The idle crank of a small gripper swings on this part, which is fixed to the palm. Counting up from the palm's face, there is first a nylon spacer, 2.5 mm thick with a 5.1 mm hole, then the crank, 3 mm of anodised aluminium with a 5 mm hole. An M3 x 10 pan head screw, its head 5.6 mm across, holds everything to a thread in the 3 mm palm. The crank must not come off, yet must turn freely through 78.5° when the screw is fully tight. If a finger jams, gear teeth and finger together push it sideways with up to 180 N. It runs without oil in classrooms, and 2,000 are wanted each year.

The screw has to be tight and the crank loose, so the bush must be longer than what it passes through. Spacer and crank make 5.5 mm; the bush is 5.8 mm under its head, which leaves 0.3 mm of end play.

I turn it from C360 brass, which cuts cleanly, and nickel plate it; the plating runs dry in the crank's anodised hole. The body is 4.95 mm across, 0.05 less than the crank's hole. In a jam the pressure is 180 / (4.95 × 3) = 12 MPa, fine for slow, short swings.

The head, 6.5 mm across and 1.2 high, overlaps the hole by 0.75 mm all round and keeps the crank on. It also seats the whole screw head. With a 3.2 mm bore the wall is 0.9 mm. Body and head take 7 mm of the screw, so 3 mm remains, the full thickness of the palm. A 0.3 mm chamfer leads the bush in.

The model, in build123d:

```python
"""Crank bush, head up. z = 0 is the underside of the head; the palm's face is at z = -5.8.

PALM_TOP (the palm's face) and CRANK_Y (the crank's underside) are heights from the gripper's centre line.
"""

from build123d import *

THICK = 3
EDGE = 0.3
PALM_TOP = -0.5
CRANK_Y = 2
BUSH_D, BUSH_BORE, BUSH_HEAD, BUSH_HEAD_H, BUSH_PLAY = 5, 3.2, 6.5, 1.2, 0.3
LOW = (Align.CENTER, Align.CENTER, Align.MIN)
HIGH = (Align.CENTER, Align.CENTER, Align.MAX)
BUSH_L = CRANK_Y + THICK + BUSH_PLAY - PALM_TOP

with BuildPart() as bush:
    Cylinder(BUSH_HEAD / 2, BUSH_HEAD_H, align=LOW)
    Cylinder((BUSH_D - 0.05) / 2, BUSH_L, align=HIGH)
    chamfer(bush.edges().filter_by(GeomType.CIRCLE).sort_by(Axis.Z)[0], EDGE)
    Hole(BUSH_BORE / 2)

result = bush.part
```
